Please design the soft gripping end of a prosthetic finger. Two fingers of each hand take it, so 40 a year.

Datum: the finger's last joint; y toward the palm, z along the finger, in mm.

- The nylon fingertip has a flat seat from (16, 27.7) to (19.9, 39.9). At its lower end a shelf runs out to the finger's surface, at about y 18. The inner corner has a 0.8 radius.
- The seat is 12.5 wide at z 30 and 10 wide at z 36.6. Meet the nylon flush all round, with no edge to catch.
- A film force sensor, 3.6 × 12, lies flush in the seat and must feel what the finger touches.

The pad takes 50 N at z 33, pressing it on to the seat. It touches skin, damp objects and some grease. Only simple moulds are available.

The sensor and the grip both want a soft, fairly deep pad. NBR grips well and stands grease. The pad is up to about 5.7 mm thick over the seat, so a touch anywhere on the front spreads to the film below. The seat has roughly 130 mm² of area, so 50 N presses it with only about 0.4 MPa.

Outside, the surface carries on the finger's oval: it swells to y 24.2 and closes to a round tip at z 40, so there is no lip where it meets the nylon. The back is the plain counterpart of seat and shelf. The shelf takes the push along the finger that would otherwise shear the glue.

The shape is the same left and right, so a two-part mould can part on the middle plane. It has no undercut across that plane and needs no core.

CAD program (FreeCAD, mm):

```python
"""Fingertip pad short."""

import math
import FreeCAD as App
import Part
from FreeCAD import Vector

OUTER_SHORT, OUTER_LONG = 40, 51  # the finger's last joint to its tip, along the finger
TIP_PAD_LINE = [(24, 30.6), (16, 33), (20, 51.5)]
OUTER_BASE = 16
OUTER_ROWS = [(-6.2, -6, 8, -6, 6.2, 3.2), (-5.7, 0, 8.8, 0, 6.3, 3.2), (-4.2, 5, 9.8, 5, 6.4, 3.2), (-2.9, 10, 10.5, 10, 6.5, 3.2),
              (-1.6, 16, 12, 16, 6.6, 2.9), (-0.2, 22, 13.1, 22, 6.6, 2.6), (1.6, 27, 14.5, 27, 6.5, 2.5), (3.6, 32, 17.8, 32, 6.5, 2.5),
              (6.7, 37, 21.5, 37, 6.5, 2.5), (10.2, 42, 23.9, 42, 6.1, 2.4), (13.7, 46, 24.2, 46, 5, 2.3), (17, 49.2, 23.7, 49.2, 3.4, 2.1),
              (19.1, 50.6, 22.7, 50.6, 1.8, 2), (20.4, 51, 21.6, 51, 0.6, 2)]


def sin(angle):
    return math.sin(math.radians(angle))


def cos(angle):
    return math.cos(math.radians(angle))


def even(rows, count):
    """Rows at even steps, on curves that pass through the given ones and never overshoot them."""
    steps = [math.dist(a[:4], b[:4]) for a, b in zip(rows, rows[1:])]
    rates = [[(v - u) / h for u, v in zip(a, b)] for a, b, h in zip(rows, rows[1:], steps)]
    slopes = [rates[0], *([2 * p * q / (p + q) if p * q > 0 else 0 for p, q in zip(a, b)] for a, b in zip(rates, rates[1:])), rates[-1]]
    out = []
    for i in range(count):
        s, k = i * sum(steps) / (count - 1), 0
        while k < len(steps) - 1 and s > steps[k]:
            s, k = s - steps[k], k + 1
        t, h = s / steps[k], steps[k]
        out.append([(1 + 2 * t) * (1 - t) ** 2 * a + t * (1 - t) ** 2 * h * p + t * t * (3 - 2 * t) * b + t * t * (t - 1) * h * q
                    for a, b, p, q in zip(rows[k], rows[k + 1], slopes[k], slopes[k + 1])])
    return out


def section(row):
    """The oval across a finger."""
    y0, z0, y1, z1, half, n = row
    a, b = Vector(0, y0, z0), Vector(0, y1, z1)
    turns = [15 * k for k in range(24)]
    radii = [(abs(cos(t)) ** n + abs(sin(t)) ** n) ** (-1 / n) for t in turns]
    points = [(a + b) * 0.5 + (b - a) * (0.5 * r * cos(t)) + Vector(half * r * sin(t), 0, 0) for t, r in zip(turns, radii)]
    curve = Part.BSplineCurve()
    curve.interpolate(Points=points, PeriodicFlag=True, Parameters=[float(k) for k in range(25)])
    return Part.Wire([curve.toShape()])


def sections(rows, count):
    return [section(row) for row in even(rows, count)]


def outer_height(length, z):
    """The short outer segment keeps the base of the long one, and is shorter above it."""
    return min(z, OUTER_BASE + (z - OUTER_BASE) * (length - OUTER_BASE) / (OUTER_LONG - OUTER_BASE))


def outer_rows(length):
    return [(y0, outer_height(length, z0), y1, outer_height(length, z1), half, n) for y0, z0, y1, z1, half, n in OUTER_ROWS]


def outer_skin(length):
    return Part.makeLoft(sections(outer_rows(length), 26), True, False, False, 8)


def tip_pad_line(length):
    return [(y, outer_height(length, z)) for y, z in TIP_PAD_LINE]


def tip_pad_side(length):
    step, corner, end = tip_pad_line(length)
    corners = [step, corner, end, (30, end[1]), (30, step[1]), step]
    profile = Part.Face(Part.makePolygon([Vector(-9, y, z) for y, z in corners]))
    side = profile.extrude(Vector(18, 0, 0))
    middle = Vector(0, *corner)
    return side.makeFillet(0.8, [e for e in side.Edges if (e.CenterOfMass - middle).Length < 0.001])


def make_tip_pad(length):
    return outer_skin(length).common(tip_pad_side(length))


result = make_tip_pad(OUTER_SHORT)
Part.show(result)
```
